In a powered finger, a pair of links ties the fixed knuckle block to the middle segment, so that the middle joint bends with the knuckle. This is the link on the far side. Datum: the root pin, x toward the end pin.

- The pins are 39.47 mm apart. Each ends in a 1.5 mm spigot, which is to be peened over flush on the link's outer (+z) face and is then 1.2 mm long beyond its shoulder.
- It runs in a slot 1.5 mm wide.
- A 5 mm bronze barrel crosses the slot. With the finger straight its centre is at (5.18, 3.58); as the finger bends it circles the root pin, away from the link.
- Keep within 3 mm of the line between the pins. Two neighbours come closer: the knuckle block's face, 2.7 mm behind the root pin, and a land of the finger's cheek on the -y side, 16 mm along from that pin, which is 2.1 mm from the line with the finger fully bent.
- It carries up to 40 N, push or pull, with the drive stalled. Harder pushes end on the finger's stops.
- 200 are needed a year.

The barrel decides this shape. Its skin comes within 1.1 mm of the line between the pins, and the link's slim end is 1.5 mm wide to each side of that line. Kept straight, it would hit. So I crank the link round the barrel, with a hollow of 3 mm radius that leaves about 0.5 mm when the finger is straight. The root eye clears the knuckle block by 0.4 mm, and at full bend the link clears the cheek's land by about 0.35 mm.

The crank costs some bending. The metal there is about 3.1 mm wide and runs 1 mm off the line, so 40 N gives roughly 35 MPa, which is little for 304 stainless. That steel is also ductile enough to suit a riveted joint.

It is laser-cut from 1.2 mm sheet, as thick as the spigots are long once set. The two eyes are then drilled 1.5 mm in a jig and countersunk to 2.3 mm on the outer face only. The peened metal fills the countersinks and stays flush, so nothing rubs in the slot. To give that metal, each spigot must stand about 0.25 mm proud of the link before it is peened.

The model, in FreeCAD:

```python
"""Long link far."""

import math
import FreeCAD as App
import Part
from FreeCAD import Vector

LINK_PIN_END = 1.5
RIVET_HEAD = 2.3
FIRST = 39
LINK = 1.2
LINK_EYE = 2.3
LONG_ROOT, LONG_END = (6.3, -133), (6.1, 141)       # about the knuckle, about the middle joint


def polar(r, degrees):
    angle = math.radians(degrees)
    return Vector(r * math.cos(angle), r * math.sin(angle), 0)


def link_length(segment, root, end):
    return (Vector(segment, 0, 0) + polar(*end) - polar(*root)).Length


def band(*wheels):
    """The face inside a belt laid anticlockwise round wheels (x, y, r); a negative r is a hollow, 0 a sharp corner."""
    wheels = [(Vector(x, y, 0), r) for x, y, r in wheels]
    runs = []
    for (p, r), (q, s) in zip(wheels, wheels[1:] + wheels[:1]):
        d = q - p
        heading = math.degrees(math.atan2(d.y, d.x) - math.asin((s - r) / d.Length))
        right = polar(1, heading - 90)
        runs.append((heading, p + right * r, q + right * s))
    edges = []
    for (centre, r), (before, _, start), (heading, end, after) in zip(wheels, runs[-1:] + runs, runs):
        if (end - start).Length > 1e-6:
            turn = (heading - before) % 360 if r > 0 else -((before - heading) % 360)
            middle = centre + polar(r, before + turn / 2 - 90)
            edges.append(Part.Arc(start, middle, end).toShape())
        edges.append(Part.LineSegment(end, after).toShape())
    return Part.Face(Part.Wire(edges))


LONG_LINK = link_length(FIRST, LONG_ROOT, LONG_END)


def rivet_head(x, z, side):
    """Flush with the face at z that looks to that side."""
    return Part.makeCone(RIVET_HEAD / 2, LINK_PIN_END / 2, (RIVET_HEAD - LINK_PIN_END) / 2,
                         Vector(x, 0, z), Vector(0, 0, -side))


side = 1

result = band((0, 0, LINK_EYE), (6, 3.4, 6), (20, -21.5, -20), (LONG_LINK - 5, -5.5, -4),
              (LONG_LINK, 0, LINK_EYE), (LONG_LINK - 5, 5.5, -4),
              (18, -8.5, 10), (5.3, 3.5, -3)).extrude(Vector(0, 0, LINK))

for x in (0, LONG_LINK):
    result = result.cut(Part.makeCylinder(LINK_PIN_END / 2, LINK + 2, Vector(x, 0, -1)))
    result = result.cut(rivet_head(x, LINK * (side > 0), side))

Part.show(result)
```
